- Sits between a lock nut and a preloaded bearing pair on each of a router's three ball screws, and turns with them at up to 800 rpm.
- Screw: a 12 mm journal that becomes an M12 x 1 thread; the part goes on over the thread.
- Bearing: its inner ring is 16 mm across and takes the nut's force. The rubber seal round that ring must not be touched.
- Plate: in front of the bearing it has a lip, 3 mm thick, with a 20 mm bore. Chips and dust get in here.
- Lock nut: 22 mm across, tightened to 8 N m. It has to turn free of the plate's lip.
- A tilted clamping face would bend the screw and upset the preload.
- 2,400 a year.

The nut is wider than the lip's bore, so its force has to be carried through the lip to the inner ring. A length of 4 mm does that and holds the nut 1 mm clear of the lip.

The bearing end is 16 mm across, the same as the inner ring, for 1 mm of length. Beyond that a rim widens to 19.4 mm. It runs with 0.3 mm of gap in the lip's bore and keeps most chips off the seal, and the 1 mm step keeps it from rubbing there.

At 8 N m the nut presses with about 8/(0.2 x 0.012) = 3.3 kN. Over the small end's 86 mm² that is 39 N/mm², easy for C45 steel.

I turn it from bar with a 12.1 mm bore, which slips over the thread. Both faces are then ground parallel, so the nut pulls the bearings up square.

The part in build123d (millimetres):

```python
"""Bearing spacer."""

from build123d import *

JOURNAL_D = 12
RING_D = 16
RING_L = 4
RING_RIM_D, RING_RIM_L = 19.4, 3  # its rim runs close in the plate's lip and keeps chips off the bearing's seal
ON = (Align.CENTER, Align.CENTER, Align.MIN)
UNDER = (Align.CENTER, Align.CENTER, Align.MAX)
FLIP = Rot(180, 0, 0)


def bore(d, depth, places):
    with Locations(*places):
        Cylinder(d / 2, depth, align=UNDER, mode=Mode.SUBTRACT)


with BuildPart() as spacer:
    Cylinder(RING_RIM_D / 2, RING_RIM_L, align=ON)
    Cylinder(RING_D / 2, RING_L, align=ON)
    bore(JOURNAL_D + 0.1, RING_L, [FLIP])

result = spacer.part
```
